We need a rear cap for a small motor housing. The housing is a tube 46 x 53.5 mm outside with a 1.5 mm wall and 6.5 mm corner bevels. Take the tube's end face, on its centre, as datum.

Two M3 rods come out of the tube at (11, 23.2) and (-11, -23.2); nuts on them pull the cap home. A 12 mm threaded panel socket goes in the centre, with a 15 mm flange inside and a 14 mm nut outside; people will plug and unplug its cable. A connector 16.9 x 6.85 mm is bonded flat to the inside, from x = -14.9 to 2 and centred on y = 14. Its mating half carries on to x = 9.9. The motor ends 15 mm inside the tube, and the wiring needs most of that. Room air, no outside load beyond the cable. Make 500 a year.

The cap has to centre itself on the tube, carry a socket and leave the wiring its space. It is milled from 6061 plate; at this volume a mould would be money badly spent.

The outside follows the tube, 46 x 53.5 mm, so the joint is flush. The plate is 2 mm thick, which the socket's flange and nut clamp through a 12.2 mm hole. A lip 1.5 mm high enters the tube with 0.25 mm of play on each side and stops the cap sliding sideways while the nuts are tightened. It is notched round the two rods, which pass through 3.4 mm holes.

Inside the lip a 37 mm square is cleared down to the plate. This gives the bonded connector a flat seat, with its edge at y = 17.4 just inside the pocket's 18.5 mm.

CAD program (FreeCAD, mm):

```python
"""End cap. Origin: the face that lies on the end of the tube, here called the cover.

z runs into the tube and y up, so x runs to the left as seen from outside.
"""

import math
import FreeCAD as App
import Part
from FreeCAD import Vector

LEAD = 0.3  # lead-in chamfers and broken edges
M3 = (3, 0.5, 2.5, 3.4)
CASE_W = 49
CASE_H = 56.5
CASE_RIM = 1.5
POCKET_CORNER = 5
SPIGOT_PLAY = 0.25  # each side, in the extruded cover
NOTCH_W = 5.2  # lets the tie rods through
PLATE_W, PLATE_H = CASE_W - 2 * CASE_RIM, CASE_H - 2 * CASE_RIM
COVER_W = PLATE_W
COVER_H = PLATE_H
COVER_WALL, COVER_BEVEL, COVER_EDGE = 1.5, 6.5, 0.6
TIE_X = 11
TIE_Y = 23.2
TIE_RODS = [(TIE_X, TIE_Y), (-TIE_X, -TIE_Y)]
CAP_T, CAP_LIP, CAP_POCKET_W, CAP_POCKET_H = 2, 1.5, 37, 37
SOCKET_HOLE_D = 12.2


def cover_outline(inset=0):
    """The cover's bevelled outline, or a parallel to it."""
    x, y = COVER_W / 2 - inset, COVER_H / 2 - inset
    bevel = COVER_BEVEL - inset * (2 - math.sqrt(2))
    corners = [
        Vector(x, -y + bevel, 0),
        Vector(x, y - bevel, 0),
        Vector(x - bevel, y, 0),
        Vector(-x + bevel, y, 0),
        Vector(-x, y - bevel, 0),
        Vector(-x, -y + bevel, 0),
        Vector(-x + bevel, -y, 0),
        Vector(x - bevel, -y, 0),
    ]
    # each corner turns by 45 degrees
    setback = COVER_EDGE * math.tan(math.pi / 8)
    depth = COVER_EDGE / math.cos(math.pi / 8) - COVER_EDGE
    arcs = []
    for i, corner in enumerate(corners):
        back = (corners[i - 1] - corner).normalize()
        ahead = (corners[(i + 1) % len(corners)] - corner).normalize()
        inward = (back + ahead).normalize()
        arcs.append((corner + back * setback, corner + inward * depth, corner + ahead * setback))
    edges = []
    for i, arc in enumerate(arcs):
        edges.append(Part.LineSegment(arcs[i - 1][2], arc[0]).toShape())
        edges.append(Part.Arc(*arc).toShape())
    return Part.Face(Part.Wire(edges))


def spigot_outline():
    """The lip that enters the cover, notched for the tie rods."""
    outline = cover_outline(COVER_WALL + SPIGOT_PLAY)
    r = NOTCH_W / 2
    for x, y in TIE_RODS:
        out = math.copysign(1, y)
        left, right = Vector(x - r, y, 0), Vector(x + r, y, 0)
        end = Vector(0, out * NOTCH_W, 0)
        arc = Part.Arc(left, Vector(x, y - out * r, 0), right).toShape()
        sides = Part.makePolygon([right, right + end, left + end, left])
        outline = outline.cut(Part.Face(Part.Wire([arc] + sides.Edges)))
    return outline.Faces[0]


plate = cover_outline().extrude(Vector(0, 0, -CAP_T))
spigot = spigot_outline().extrude(Vector(0, 0, CAP_LIP))
cap = plate.fuse(spigot).removeSplitter()
for z in (CAP_LIP, -CAP_T):
    cap = cap.makeChamfer(LEAD, [e for e in cap.Edges if abs(e.CenterOfMass.z - z) < 1e-3])

pocket = Part.makeBox(
    CAP_POCKET_W, CAP_POCKET_H, CAP_LIP, Vector(-CAP_POCKET_W / 2, -CAP_POCKET_H / 2, 0)
)
pocket = pocket.makeFillet(
    POCKET_CORNER, [e for e in pocket.Edges if abs(e.CenterOfMass.z - CAP_LIP / 2) < 1e-3]
)
cap = cap.cut(pocket)

cap = cap.cut(Part.makeCylinder(SOCKET_HOLE_D / 2, CAP_T + CAP_LIP, Vector(0, 0, -CAP_T)))
for x, y in TIE_RODS:
    cap = cap.cut(Part.makeCylinder(M3[3] / 2, CAP_T + CAP_LIP, Vector(x, y, -CAP_T)))

result = cap
Part.show(result)
```
